- Task: keep the teeth of two drive belts pressed into a toothed strip on a curved arc, at the belts' ends.
- The belts' backs lie at a radius of 769.5 mm. They are 32 mm wide, with middles 20 mm to each side of the datum, the joint's middle.
- The strip below is 100 mm wide and 94 mm long.
- Six M6 threads in the arc lie 2° to each side along it, at 0 and ±42 mm across.
- The arc runs through covers that leave a radius of 784 mm free, screw heads included.
- Belt pull up to 1,820 N; the tooth flanks lean 20°.
- 600 a year, two in each machine.

Leaning flanks try to climb out of the strip with 1,820 × tan 20° = 660 N. Spread over six M6 screws that is little, but the pressure must reach all the teeth evenly. A stiff plate bent to the belts' own radius does this.

It is laser-cut from 6 mm mild steel, with the same 100 mm width as the strip below, and pressed to its curve between a curved punch and die, made tighter to allow for springback: plate rolls or a press brake's V-die would leave the ends of so short a piece flat. The plate ends at a radius of 775.5 mm and the 6 mm screw heads at 781.5 mm, which leaves 2.5 mm to the covers. An 8 mm plate would leave 0.5 mm.

The holes are plain 6.6 mm clearance holes. The middle pair passes between the two belts, so the plate is held down on both sides of each.

The part in CadQuery (millimetres):

```python
"""Belt clamp."""

import math
import cadquery as cq


def polar(radius, degrees):
    return radius * math.cos(math.radians(degrees)), radius * math.sin(math.radians(degrees))


CLEARANCE = {3: 3.4, 4: 4.5, 5: 5.5, 6: 6.6, 8: 9, 10: 11, 12: 13.5, 16: 17.5}

ARC_OUT = 765
ARC_NEAR = 400
ARC_FAR = 510
ARC_Y = (ARC_NEAR + ARC_FAR) / 2
ARC_PITCH = 10
BELT_HIGH = 4.5
CORD_R = ARC_OUT + 3.4


def on_arc(radius, degrees):
    """x and z of a point on the arc; the angle runs up from -x."""
    x, z = polar(radius, degrees)
    return -x, z


CLAMP_T = 6
CLAMP_WIDE = 100
CLAMP_TEETH = 9
RUNG = 4.6
TOOTH_ANGLE = math.degrees(ARC_PITCH / CORD_R)
CLAMP_HIGH = BELT_HIGH + CLAMP_T
TEETH = [(k - (CLAMP_TEETH - 1) / 2) * TOOTH_ANGLE for k in range(CLAMP_TEETH)]
COMB_SLOT = math.degrees((ARC_PITCH - RUNG) / CORD_R)
CLAMP_HALF = TEETH[-1] + TOOTH_ANGLE - COMB_SLOT / 2


def make_belt_clamp():
    """Presses the belts' teeth into the toothed strip. The origin is the arc's centre; the joint's middle lies toward -x from it, at y = 455."""
    inner, outer = ARC_OUT + BELT_HIGH, ARC_OUT + CLAMP_HIGH
    clamp = (
        cq.Workplane("XZ", origin=(0, ARC_Y + CLAMP_WIDE / 2, 0))
        .moveTo(*on_arc(inner, -CLAMP_HALF))
        .threePointArc((-inner, 0), on_arc(inner, CLAMP_HALF))
        .lineTo(*on_arc(outer, CLAMP_HALF))
        .threePointArc((-outer, 0), on_arc(outer, -CLAMP_HALF))
        .close()
        .extrude(CLAMP_WIDE)
    )
    for a in (-2, 2):
        x, z = on_arc(outer, a)
        bores = (
            cq.Workplane(cq.Plane(origin=(x, ARC_Y, z), xDir=(0, 1, 0), normal=(x, 0, z)))
            .pushPoints([(y, 0) for y in (-42, 0, 42)])
            .circle(CLEARANCE[6] / 2)
            .extrude(CLAMP_HIGH, both=True)
        )
        clamp = clamp.cut(bores)
    return clamp


result = make_belt_clamp()
```
